The rods of a small delta robot are carbon-fibre tubes, 10 mm outside and 8 mm inside. A metal spigot is bonded into each end and carries a ball socket. When somebody pulls a rod off its ball by hand, the spigot levers against the tube's end and can split it. Give that end a reinforcement.

Taking the tube's end face as datum, the socket's 11 mm shank butts against it from outside. Spring fittings on the tube begin about 19 mm from it. In work the rod carries about 80 N along its length.

The rods move fast, so each gram counts. They are on show behind clear panes. 120 pieces a year.

Carbon tube splits lengthwise, so the remedy is a hoop round its end. I use a thin sleeve of 6061-T6, 12 mm outside with a 10.1 mm bore, bonded to the tube. The bore leaves 0.05 mm all round for adhesive.

The sleeve is 13 mm long and starts at the tube's end face. It covers the place where the spigot levers hardest, and stays about 6 mm short of the spring fittings. Its wall is 0.95 mm and its volume about 430 mm³, so it weighs 1.2 g.

It is drilled, reamed and turned from bar, and parted off. Small 0.3 mm chamfers take the sharp outer edges off both ends. Anodising keeps the visible metal clean.

CAD program (build123d, mm):

```python
"""Ferrule."""

from build123d import *

TUBE_D = 10
FERRULE_D = 12
FERRULE_L = 13


def polygon(points, plane=Plane.XY):
    with BuildSketch(plane) as shape:
        with BuildLine():
            Polyline(*points, close=True)
        make_face()
    return shape.sketch


def half_section(points):
    return polygon(points, Plane.XZ)


FERRULE_BORE = TUBE_D + 0.1
FERRULE = [(FERRULE_BORE / 2, 0), (FERRULE_D / 2 - 0.3, 0), (FERRULE_D / 2, 0.3), (FERRULE_D / 2, FERRULE_L - 0.3), (FERRULE_D / 2 - 0.3, FERRULE_L), (FERRULE_BORE / 2, FERRULE_L)]

with BuildPart() as ferrule:
    revolve(half_section(FERRULE), Axis.Z)

result = ferrule.part
```
